- A balancing cylinder hangs on a robot between two such pins, one in the column and one in the moving link arm. Each carries its bearing from one side only.
- Datum: the casting's machined face, at least 80 mm across.
- Casting: bore 50 H7, 39 mm deep, with a 1 mm chamfer at its mouth; an M16 thread lies behind it on the axis.
- Bearing: 50 mm bore, 28 wide, its middle 25 mm from the face. Its inner ring must be clamped, by a washer 58 mm across under the M16 screw's head.
- The eye round the bearing starts 4 mm from the casting, and is open to 82 mm on that side.
- Load: 46 kN across the pin at most. The screw can be tightened to about 100 kN.
- Oil mist. 800 a year.

With support on one side only, the joint at the casting decides. At 46 kN and 25 mm it must resist 1.15 kN m without opening.

I give the pin a flange, 70 mm across and 6 mm thick, which the screw pulls onto the casting. It touches from 52 to 68 mm, and opens only at 100,000 × (68² + 52²) / (8 × 68) = 1.35 kN m. The flange turns within the eye's 82 mm opening.

It is turned from heat-treated 42CrMo4, with both seats ground. The pilot, 50.05 mm across and 38 mm long, is pressed into the casting. A 58 mm shoulder sets the bearing 11 mm from the face.

The journal is 50.01 mm and ends 0.5 mm inside the bearing's face. One M16 screw through the 17.5 mm bore thus clamps washer, bearing, pin and casting together. At the journal's root the stress is 46,000 × 14 / 12,090 = 53 MPa.

The model, in build123d:

```python
"""Balancer pin."""

import math
from typing import NamedTuple
from build123d import *

PRESS = 0.02  # on the diameter of a pressed seat
CLEAR = {3: 3.4, 4: 4.5, 5: 5.5, 6: 6.6, 8: 9, 10: 11, 12: 13.5, 16: 17.5, 20: 22}


def machine(*features):
    """Takes the features off the part that is being built."""
    if features:
        add([solid for feature in features for solid in feature.solids()], mode=Mode.SUBTRACT)


def revolved(profile, mode=Mode.ADD):
    """Revolves points (diameter, z) about z in the part that is being built."""
    with BuildSketch(Plane.XZ) as half:
        add(Face(Wire.make_polygon([(d / 2, z) for d, z in profile])))
    revolve(half.sketch, Axis.Z, mode=mode)


def steps(z0, *lands, chamfer=0.5, bore=False):
    """The points of a stepped shaft or bore from z0 on. Each land is (diameter, z at its end); outer corners are chamfered, and slight steps tapered."""
    points, way = [], -1 if bore else 1
    for k, (d, z1) in enumerate(lands):
        c = min(chamfer, (z1 - z0) / 4)
        before, after = [way * (d - lands[j][0]) if 0 <= j < len(lands) else math.inf for j in (k - 1, k + 1)]
        points += [(d - way * 2 * c, z0), (d, z0 + c)] if before > 3 * c > 0 else [(d, z0 + 2 * c * (before > 0))]
        points += [(d, z1 - c), (d - way * 2 * c, z1)] if after > 3 * c > 0 else [(d, z1 - 2 * c * (after > 0))]
        z0 = z1
    return points


class Turned(NamedTuple):
    """A turned piece along z: outside and bore as points (diameter, z) with z rising, and grooves (root diameter, z, width)."""

    outside: list
    bore: list = ()
    grooves: list = ()

    def build(self):
        revolved([*self.outside, *(self.bore[::-1] or [(0, self.outside[-1][1]), (0, self.outside[0][1])])])
        for d, z, width in self.grooves:
            revolved([(d, z), (d + 12, z), (d + 12, z + width), (d, z + width)], Mode.SUBTRACT)


BALANCER_Y = -280
PIN_BOSS_Y = -255
PIN_D = 50
PIN_DEPTH = 38
SEAT = 0.01  # on a journal under a bearing's ring


def turned(blank, *features):
    """A turned piece with what is milled or drilled into it afterwards."""
    with BuildPart() as piece:
        blank.build()
        machine(*features)
    return piece.part


EYE_BEARING = (50, 90, 28)
PIN_COLLAR = PIN_BOSS_Y - BALANCER_Y - EYE_BEARING[2] / 2
PIN_END = PIN_COLLAR + EYE_BEARING[2]
PIN = Turned(steps(-PIN_DEPTH, (PIN_D + 2.5 * PRESS, 0), (70, 6), (58, PIN_COLLAR), (EYE_BEARING[0] + SEAT, PIN_END - 0.5), chamfer=1), steps(-PIN_DEPTH, (CLEAR[16], PIN_END - 0.5), chamfer=0, bore=True))

result = turned(PIN)
```
